This is the front and sides of an outdoor surge arrester, at most 105 x 85 mm; 50,000 a year are needed. Measured from the centre of its front face, it carries an 83 x 65 x 1.6 mm circuit board with its underside 10.5 mm back, 3.5 mm holes at (±36.7, -12) for push nuts on 3 mm studs, and 3 mm slots at x = ±13 from y = -1.5 to the upper edge; live 600 V terminals on either side of these slots reach 47.1 mm back and need a barrier between phases. Three lenses with 4.7 mm studs and 7.2 mm flanges sit at x = -16.5, 0 and 16.5, y = -8, each in front of a 12.2 mm sponge ring, 3 mm thick, to be squeezed by a third against the board; a 92 x 76 mm plate with an 86.5 x 70.5 mm locating rim is welded on at 64.8 mm, a 78 x 62 x 0.2 mm label covers the front, and sand fills the inside.

The cup has to insulate, weld and stand outdoors, so I mould it in flame-retardant polycarbonate. Everything inside points along one pull, and the sides have 1.5 degrees of draft.

- **Walls** are 2.5 mm, which leaves 0.25 mm round the plate's rim.
- **Partitions** at x = ±13 pass through the board's slots and end 51.5 mm back, 4.4 mm above the terminals. They start 2.2 mm thick and taper to 1.3 mm, so they release from the mould and clear the slots.
- **Board supports** are 1.5 mm ribs, 8 mm high, along two walls and at the studs. The studs stand 3 mm above the board for the push nuts.
- **Shrouds** round the windows are 6 mm high. They end 2 mm under the board and so squeeze the 3 mm rings by a third.
- **Windows** are 4.8 mm for the lens studs.
- **The label** lies flush in a 0.2 mm recess with 0.5 mm of room all round.

CAD program (build123d, mm):

```python
"""Housing."""

from build123d import *

WIDTH, HEIGHT, DEPTH = 92, 76, 67
CORNER_R, FRONT_R, DRAFT = 3, 1, 1.5
WALL, INNER_R, RIB, RIB_DRAFT, ROOT_R = 2.5, 1, 1.5, 0.5, 0.6
PLATE_EDGE = 1.8
SEAM = 0.4
CUP_H = DEPTH - PLATE_EDGE - SEAM
LABEL_W, LABEL_H, LABEL_T, LABEL_R = 78, 62, 0.2, 3
LAMP_X, LAMP_Y = (-16.5, 0, 16.5), -8
LAMPS = [(x, LAMP_Y) for x in LAMP_X]
WINDOW_D, SHROUD_BORE, SHROUD_H = 4.8, 8.5, 6
POSTS, STUD_D, POST_W = [(-36.7, -12), (36.7, -12)], 3, 9
REST_L, REST_PITCH = 4, 13
PARTITION_X = (-13, 13)
PARTITION_T = 2.2
PARTITION_H = 49
BOARD_H = 65
BOARD_T = 1.6
BOARD_Z = 10.5
LANES = (-26, 0, 26)
TAIL = 3
BOARD_TOP = BOARD_Z + BOARD_T


def sides(inset):
    """The case's width and height at the seam, set in all round."""
    return WIDTH - 2 * inset, HEIGHT - 2 * inset


def drafted_block(inset, radius):
    """The drafted cup, or with inset = WALL the room in it."""
    with BuildPart() as block:
        with BuildSketch(Plane.XY.offset(CUP_H)):
            Rectangle(*sides(inset))
        extrude(amount=inset - CUP_H)
        draft(block.faces().filter_by(Plane.XY, reverse=True), Plane.XY.offset(CUP_H), -DRAFT)
        fillet(block.edges().group_by(Axis.Z)[1], radius)
        fillet(block.faces().sort_by(Axis.Z)[0].edges(), min(FRONT_R, 0.8 * radius))
    return block.part


floor = Plane.XY.offset(WALL)
with BuildPart() as housing:
    add(drafted_block(0, CORNER_R))
    add(drafted_block(WALL, INNER_R), mode=Mode.SUBTRACT)
    with BuildSketch(floor):  # ribs under the board, at the posts and along the walls
        with Locations(*POSTS):
            SlotOverall(POST_W, RIB, rotation=90)
        with Locations(*[(lane, 0) for lane in LANES]), GridLocations(REST_PITCH, BOARD_H, 2, 2):
            Rectangle(RIB, REST_L)
    extrude(amount=BOARD_Z - WALL, taper=RIB_DRAFT)
    with BuildSketch(floor):  # partitions rise through the board and give each fuse its own chamber
        with Locations(*[(x, 0) for x in PARTITION_X]):
            Rectangle(PARTITION_T, HEIGHT / 2 - 0.8 * WALL, align=(Align.CENTER, Align.MIN))
    extrude(amount=PARTITION_H, taper=RIB_DRAFT)
    with BuildSketch(floor):  # shrouds press the lamp gaskets on the board
        with Locations(*LAMPS):
            Circle(SHROUD_BORE / 2 + RIB)
    extrude(amount=SHROUD_H, taper=DRAFT)
    for plane, d, depth in ((floor, SHROUD_BORE, SHROUD_H), (Plane.XY, WINDOW_D, WALL)):
        with BuildSketch(plane):
            with Locations(*LAMPS):
                Circle(d / 2)
        extrude(amount=depth, taper=-RIB_DRAFT, mode=Mode.SUBTRACT)
    inner_floor = housing.faces().filter_by(Plane.XY).filter_by_position(Axis.Z, WALL - 0.1, WALL + 0.1)[0]
    fillet([edge for wire in inner_floor.inner_wires() for edge in wire.edges()], ROOT_R)
    with BuildPart() as studs:  # for the push nuts
        with Locations(*[(*post, WALL) for post in POSTS]):
            Cone(STUD_D / 2 + 0.15, STUD_D / 2, BOARD_TOP + TAIL - WALL, align=(Align.CENTER, Align.CENTER, Align.MIN))
        chamfer(studs.edges().group_by(Axis.Z)[-1], 0.4)
    with BuildSketch():  # label recess
        RectangleRounded(LABEL_W + 1, LABEL_H + 1, LABEL_R + 0.5)
    extrude(amount=LABEL_T, mode=Mode.SUBTRACT)

result = housing.part
```
